In each wing of a cargo drone, a thin spar tube ends inside a larger one. Two identical rings hold it central and pass the bending across.

- Larger tube: 35.1 mm bore.
- Thinner tube: 25.4 mm outside diameter.
- The tubes overlap by 180 mm, with one ring at each end of the overlap.
- The thinner tube brings 115 N m and 230 N of shear at 2.5 g, so the outer ring takes about 1 kN sideways.
- The joint is permanent and is put together by hand, the rings first on the thinner tube.
- Both tubes are aluminium, in salt air.
- 120 a year.

The two tubes fix the diameters; length, fits and material are open. The ring is 25 mm long. That leaves 155 mm between the middles of a pair, and 1 kN on 25.4 × 25 mm is only 1.6 MPa.

It is 6061, so it grows with the tubes and forms no strong galvanic pair with them. Turning from thick tube wastes less than boring a solid bar.

The outside is 34.9 mm and the bore 25.5 mm. This leaves 0.1 mm a side to the larger tube and 0.05 mm to the thinner one, which epoxy fills. A press fit would be hard to push 180 mm down a thin tube. A 0.5 mm chamfer on one outer edge leads the ring into the bore when that edge faces the larger tube.

The part in FreeCAD (millimetres):

```python
"""Spar bush."""

import FreeCAD as App
import Part
from FreeCAD import Vector

LEAD_IN = 0.5
BUSH_LENGTH = 25


def disc(d, z0, z1):
    """A round boss or hole from z0 to z1."""
    return Part.makeCylinder(d / 2, abs(z1 - z0), Vector(0, 0, min(z0, z1)))


SPAR_BUSH = (34.9, 25.5)

bush = disc(SPAR_BUSH[0], 0, BUSH_LENGTH)
top_edges = [e for e in bush.Edges if e.BoundBox.ZMin > BUSH_LENGTH - 0.01]
bush = bush.makeChamfer(LEAD_IN, top_edges)
bush = bush.cut(disc(SPAR_BUSH[1], 0, BUSH_LENGTH))

result = bush
Part.show(result)
```
